- The left one of two fingers that together hold a round workpiece, 30 mm across and up to 0.15 kg, in a storage rack.
- Datum: x from the finger's middle, y forward from the shelf bar's front face, z up from the bar's lower edge.
- The bar is 6 mm thick and 30 mm high. It has a notch open downward, 13.5 wide and 6 high with 2.2 mm corner radii, and an M3 thread in its rear face at z = 19.
- The workpiece's centre is at x = 18.5, y = 25. It may arrive 2 mm off and must centre itself.
- A lifting tongue 20 mm wide passes up and down at x = 18.5, and may come up slightly to one side.
- Worst load: 120 N up or down at y = 45.
- Room: 49 mm forward, where the upright that carries the tongue, 25 mm wide, stops; 20 mm below the bar, free behind it.
- 270 a year.

The load sets the root: 120 N x 45 mm = 5.4 N m. A flat finger 13 x 6 would see 5,400 / 78 = 69 MPa, too much for nylon. I add a keel below it, 6 mm deep at the bar and running out 40 mm ahead, which brings the stress to about 26 MPa. The keel narrows from 13 to 6 mm, and its sloping flanks guide a tongue that rises off-centre.

The finger hooks into the notch from below. Under a load from above, a shoulder in front and a flange behind take the moment on the bar's two faces. One M3 screw from behind secures it. Under a load from below the screw takes the moment too, 13 mm above the notch's top: 5,400 / 13 = 415 N, well under the 1,500 N or so that a plain M3 screw bears.

The top carries this finger's share of a round seat, 31 mm at the bottom, 34 at the mouth and 2 deep, so a workpiece 2 mm off slides in.

Hook, keel and part of a cone would need a costly mould. At 270 a year I have it sintered from PA12 powder, lying flat.

CAD program (build123d, mm):

```python
"""Finger left. Here y runs backward from the bar's front face, against the brief's, so the finger points to -y."""

from build123d import *

BACK = (0, 1, 0)
UP = (0, 0, 1)
ON_END = (Align.CENTER, Align.CENTER, Align.MIN)
CLEARANCE = {3: 3.4, 4: 4.5, 5: 5.5, 6: 6.6, 8: 9.0}
SHELF_T = 6
FINGER_L, FINGER_W, FINGER_T, FINGER_OFF = 47, 13, 6, 18.5
FINGER_LIP, FINGER_NOSE_D, FINGER_BLEND, SHOULDER_T, SHOULDER_H = 2, 4, 3.5, 1, 10
KEEL_L, KEEL_W, KEEL_H = 40, 6, 6  # the lift's 120 N on one tip gives 26 MPa, and its flanks steer a rising tongue
NOTCH_R, NOTCH_PLAY = 2.2, 0.25
HOOK_ROOT, HOOK_T, HOOK_KNEE, HOOK_H = 11, 6.5, 15, 24  # a finger's flange behind the bar
HOOK_SCREW_Z = 19
SEAT_D, SEAT_MOUTH, SEAT_DEPTH, SEAT_OUT = 31, 34, 2, 25  # centres a workpiece 30 across that arrives 2 off


def facing(at, way, x_dir=None):
    """The place at a point whose z axis points that way."""
    return Plane(origin=at, x_dir=x_dir, z_dir=way).location


def rod(at, along, d, length, mode=Mode.ADD):
    with Locations(facing(at, along)):
        Cylinder(d / 2, length, align=ON_END, mode=mode)


def mirrored(half):
    """A closed outline from its right half."""
    return half + [(-x, y) for x, y in reversed(half)]


def seat(x, y, top):
    with Locations((x, y, top - SEAT_DEPTH)):
        Cone(SEAT_D / 2, SEAT_MOUTH / 2, SEAT_DEPTH, align=ON_END, mode=Mode.SUBTRACT)


side = -1

shoulder, root, back = -NOTCH_PLAY - SHOULDER_T, SHELF_T + HOOK_ROOT, SHELF_T + HOOK_T
with BuildPart() as piece:
    with BuildSketch(Plane.YZ) as outline:
        Polygon((-FINGER_L, 0), (-KEEL_L, 0), (0, -KEEL_H), (root, -KEEL_H), (root, FINGER_T), (back, HOOK_KNEE), (back, HOOK_H), (SHELF_T, HOOK_H), (SHELF_T, 0),
                (-NOTCH_PLAY, 0), (-NOTCH_PLAY, SHOULDER_H), (shoulder, SHOULDER_H), (shoulder, FINGER_T), (-FINGER_L, FINGER_T), align=None)
        fillet(outline.vertices().sort_by_distance((shoulder, FINGER_T, 0))[0], FINGER_BLEND)
        with Locations((-FINGER_L, FINGER_LIP + 0.8)):
            RegularPolygon(0.8, 4, mode=Mode.SUBTRACT)
    extrude(amount=FINGER_W / 2, both=True)
    with BuildSketch(Plane.XZ.offset(NOTCH_PLAY)) as tenon:
        Rectangle(FINGER_W, FINGER_T, align=(Align.CENTER, Align.MIN))
        fillet(tenon.vertices().group_by(Axis.Y)[-1], NOTCH_R)
    extrude(amount=-NOTCH_PLAY - SHELF_T)
    with BuildSketch(Plane.XZ):
        Rectangle(FINGER_W, KEEL_H, align=(Align.CENTER, Align.MAX))
        Polygon(*mirrored([(KEEL_W / 2, -KEEL_H), (FINGER_W / 2, 0)]), align=None, mode=Mode.SUBTRACT)
    extrude(amount=FINGER_L, both=True, mode=Mode.SUBTRACT)
    rod((0, -FINGER_L + 0.8, 0), UP, FINGER_NOSE_D, FINGER_LIP)
    seat(-side * FINGER_OFF, -SEAT_OUT, FINGER_T)
    rod((0, SHELF_T, HOOK_SCREW_Z), BACK, CLEARANCE[3], HOOK_T, Mode.SUBTRACT)

result = piece.part
```
